A walking toy is lifted and carried forward by two long shoes, one on each side, which move round a 30 mm circle without tilting.

Datum: midway between the lower ends of the shoe's two rods.

- Rods: 2 mm steel, upright, 30 mm apart along the toy. Their ends have a fine straight knurl, 2.06 mm over its crests. They enter from above, hold by friction and stop at a set depth.
- The sole lies 0.5 to 1.5 mm below the rods' ends.
- The toy weighs 65 g. Its weight acts about 4 mm ahead of the datum, and shifts 15 mm either way against the shoe during a step.
- Length at most 115 mm.
- If the shoe is held, each rod bends its seat with 110 N mm.
- Children reuse the part in their own builds: it should take 2 mm rods at 5 mm spacing, both tight and free to turn, and be easy to cut shorter.

Smooth indoor floors; 200,000 a year.

The reuse wish gives the shape: a bar with nineteen holes at 5 mm, 95 mm long and 6.4 mm square. It is set 5 mm forward, so it reaches 52.5 mm ahead of the datum and 42.5 mm behind, well past the weight at both ends of a step.

Two of the holes are blind seats, 5.5 mm deep, for the rods. That leaves a 0.9 mm floor, which stops the rods and sets the sole's height. A 1 mm vent shows when a rod is home. Under 110 N mm the peak pressure is 6 × 110 / (2 × 5.5²) = 11 MPa, which PP bears, and it does not crack round a tight rod.

The other holes alternate: 1.92 mm to grip, 2.2 mm to turn. Five fine vees in one flank, 20 mm apart and between holes, show where to cut.

The bar is moulded and parted at half height, so its flanks need only half a degree of draft each way.

CAD program (CadQuery, mm):

```python
"""Skid. Parted at half height; narrow and wide holes alternate.

The origin is the bar's centre, with its front toward -y and z up; the brief's datum lies at (0, 5, -2.3).
"""

from math import radians, sqrt, tan
import cadquery as cq

GRID = 5
TIGHT = 1.98  # 0.08 under the rods' knurl; a seat goes home with 25 to 70 N
SEAT_VENT = 1
PILOT = 1.92  # the narrow holes, which grip a 2 mm rod
RUNNING = 2.2
LEAD_IN = 0.3
DRAFT = 1
RIB_DRAFT = 0.5
TEE_FLOOR = 1.8  # from the axis of the crank pin that carries a rod down to the rod's upper end
SKID_ROD_L = 43
SKID_HOLES, SKID_W, SKID_H = 19, 6.4, 6.4
SKID_L = SKID_HOLES * GRID
SKID_AHEAD = 5  # the skid's middle, ahead of the middle of its two rods
SKID_DROP = 39.3  # from the crank pins to the skid's top
SKID_GROOVES, SKID_GROOVE_PITCH, SKID_GROOVE_DEPTH = 5, 20, 0.25  # vees in the left flank, where the kit's bar may be cut
AXLE_Y = 15
SKID_SEAT = TEE_FLOOR + SKID_ROD_L - SKID_DROP


def tand(angle):
    return tan(radians(angle))


def cone(bottom, top, height):
    """A cone that stands on z = 0, by its radii."""
    return cq.Workplane(obj=cq.Solid.makeCone(bottom, top, height))


def floored_seat(depth, through, bore=TIGHT, mouth=LEAD_IN):
    """The room for a rod that enters at z = 0 and stops on a floor."""
    return (
        cq.Workplane("XY")
        .circle(bore / 2)
        .extrude(depth)
        .union(cq.Workplane("XY").circle(SEAT_VENT / 2).extrude(through))
        .union(cone(bore / 2 + mouth, bore / 2, LEAD_IN))
    )


def skid_seats():
    """The two holes that take the rods."""
    return [SKID_AHEAD - AXLE_Y, SKID_AHEAD + AXLE_Y]


holes = [(k - SKID_HOLES // 2) * GRID for k in range(SKID_HOLES)]
drawn = SKID_SEAT - SKID_H / 2  # a seat grips over half the bar's height, and is drawn above that
seat = (
    floored_seat(SKID_SEAT, SKID_H, mouth=LEAD_IN / 2)
    .union(cone(TIGHT / 2 + drawn * tand(RIB_DRAFT), TIGHT / 2, drawn))
    .rotate((0, 0, 0), (1, 0, 0), 180)
    .translate((0, 0, SKID_H / 2))
)

# straight in the upper half, and drawn below it
pilot = (
    cq.Workplane("XZ")
    .polyline([
        (0, -SKID_H / 2),
        (PILOT / 2 + SKID_H / 2 * tand(DRAFT), -SKID_H / 2),
        (PILOT / 2, 0),
        (PILOT / 2, SKID_H / 2),
        (0, SKID_H / 2),
    ])
    .close()
    .revolve(360, (0, 0, 0), (0, 1, 0))
)
running = cone(RUNNING / 2 + SKID_H * tand(DRAFT), RUNNING / 2, SKID_H).translate((0, 0, -SKID_H / 2))

# the vees widen away from the parting plane
groove = (
    cq.Workplane("XY")
    .polygon(4, 2 * SKID_GROOVE_DEPTH)
    .workplane(offset=SKID_H / 2)
    .polygon(4, 2 * (SKID_GROOVE_DEPTH + sqrt(2) * SKID_H / 2 * tand(RIB_DRAFT)))
    .loft()
    .mirror("XY", union=True)
)

skid = (
    cq.Workplane("XY")
    .placeSketch(cq.Sketch().rect(SKID_W, SKID_L).vertices().fillet(0.4))
    .extrude(SKID_H / 2, taper=RIB_DRAFT)
    .mirror("XY", union=True)
    .faces("<Z or >Z")
    .edges()
    .fillet(0.3)
)
for k in range(SKID_GROOVES):
    y = GRID / 2 + (k - SKID_GROOVES // 2) * SKID_GROOVE_PITCH
    skid = skid.cut(groove.translate((SKID_W / 2, y, 0)))
for y in holes[1::2]:
    skid = skid.cut((seat if y in skid_seats() else pilot).translate((0, y, 0)))
for y in holes[::2]:
    skid = skid.cut(running.translate((0, y, 0)))

result = skid
```
